Operators start, set and stop our floor robot at a small panel on its back. Design the housing. Datum: a point on the rear wall 1,005 mm above the floor; u runs across, v up the wall. The wall looks up by 4.3°.

Four M5 fixings are at u ±85, v ±118. A pipe and a hose pass on either side, and the pipe's flange on the wall comes in to 113 mm from the middle, so stay within u ±112; above, keep below v 140.

It holds a touchscreen with a 170 x 110 mm bezel, a body of 135.6 x 95.6 mm reaching 24 mm behind the panel, and M4 screws from behind at ±77, ±40 from its centre. Add an emergency stop (22 mm thread, 38 mm deep) and a key switch (19 mm, 30 mm deep). Cables come up from below through a 28 mm grommet. People stand to read it, and hit the stop hard. Splashes are normal. 300 a year.

Standing users look down at a panel a metre up, so its face tilts 14° from the wall and looks 18° above level. The screen goes on top and the stop button and key side by side below it, where a hand finds them without covering the display.

The housing is one 3 mm ABS thermoforming, with 6° of draft and rounded edges, routed and drilled afterwards. Its face stands 72 mm off the wall at the middle. The tilt makes it deeper lower down: about 87 mm at the buttons, which leaves room for the stop's 38 mm body and its plug.

The box is 210 mm wide and 206 high at its foot. A flange extends it to 222 by 258, so the four fixings at v ±118 lie outside the box, where a driver reaches them. The cable hole is in the underside, away from falling water.

The part in build123d (millimetres):

```python
"""Console."""

import functools
import math
from build123d import *

UP = (0, 0, 1)
FORE = (1, 0, 0)
SIDES = (1, -1)  # both ways from a centre line: right and left in u, up and down in v
SHELL_WALL = 3
WINDOW_R = 6
CONSOLE_TILT = 14
CONSOLE_DEPTH = 72
CONSOLE_FLANGE = (222, 258, 14)
CONSOLE_SCREWS = [(u, v) for u in (-85, 85) for v in (-118, 118)]
SCREEN_CUTOUT = (136, 96)
SCREEN_V = 30
SCREEN_SCREWS = [(u * 77, v * 40) for u in SIDES for v in SIDES]
STOP_BUTTON, KEY_SWITCH = (45, -62, 22.5), (-45, -62, 19.5)  # 22 and 19 mm panel holes


def polar(radius, angle):
    return radius * math.cos(math.radians(angle)), radius * math.sin(math.radians(angle))


def at(point, axis=UP, across=None):
    """A place whose z points along axis."""
    return Plane(origin=point, x_dir=across, z_dir=axis).location


def holes(points, d):
    """Round holes in the sketch being drawn."""
    with Locations(*points):
        Circle(d / 2, mode=Mode.SUBTRACT)


def rod(start, axis, d, length, edge=0, mode=Mode.ADD):
    """A cylinder in the part being built, with chamfered ends if edge is given."""
    solid = Solid.make_cylinder(d / 2, length, Plane(origin=start, z_dir=axis))
    add(solid.chamfer(edge, None, solid.edges().filter_by(GeomType.CIRCLE)) if edge else solid, mode=mode)


def bore(start, axis, d, length):
    rod(start, axis, d, length, mode=Mode.SUBTRACT)


def block(x, y, z, radius=0, mode=Mode.ADD):
    """A box between the limits x, y and z in the part being built."""
    solid = Solid.make_box(*(abs(b - a) for a, b in (x, y, z)), Plane((min(x), min(y), min(z))))
    add(solid.fillet(radius, solid.edges()) if radius else solid, mode=mode)


def pierce(sites, depth):
    """Holes (place, diameter) that go into the part being built, against each place's z."""
    for place, d in sites:
        plane = Plane(place)
        bore(plane.origin + plane.z_dir, -plane.z_dir, d, depth + 1)


CONSOLE_FACE = Pos(0, 0, CONSOLE_DEPTH) * Rot(-CONSOLE_TILT, 0, 0)
CONSOLE_GROMMET = at((55, -100, 30), (0, *polar(1, 174)), FORE)


@functools.cache
def console_form(inset):
    with BuildPart(mode=Mode.PRIVATE) as form:
        with BuildSketch():
            RectangleRounded(210 - 2 * inset, 206 - 2 * inset, 24 - inset)
        extrude(amount=110, taper=6)
        split(bisect_by=Plane(CONSOLE_FACE).offset(-inset), keep=Keep.BOTTOM)
        fillet(form.faces().sort_by(Axis.Z)[-1].edges(), 9 - inset)
        block((-150, 150), (-165, 165), (-10, SHELL_WALL - inset))
        fillet(form.faces().filter_by(Axis.Z).sort_by(Axis.Z)[-1].inner_wires()[0].edges(), 2 + inset)
    return form.part


with BuildPart() as console:
    add(console_form(0))
    with BuildSketch(Plane.XY.offset(-1)):
        RectangleRounded(*CONSOLE_FLANGE)
        holes(CONSOLE_SCREWS, 6)
    extrude(amount=120, mode=Mode.INTERSECT)
    add(console_form(SHELL_WALL), mode=Mode.SUBTRACT)
    with BuildSketch(Plane(CONSOLE_FACE * Pos(0, SCREEN_V))):
        RectangleRounded(*SCREEN_CUTOUT, WINDOW_R)
    extrude(amount=-4, mode=Mode.SUBTRACT)
    pierce([(CONSOLE_FACE * Pos(u, v), d) for u, v, d in (STOP_BUTTON, KEY_SWITCH)] + [(CONSOLE_GROMMET, 28)], 5)
    pierce([(CONSOLE_FACE * Pos(u, SCREEN_V + v), 4.5) for u, v in SCREEN_SCREWS], 5)

result = console.part
```
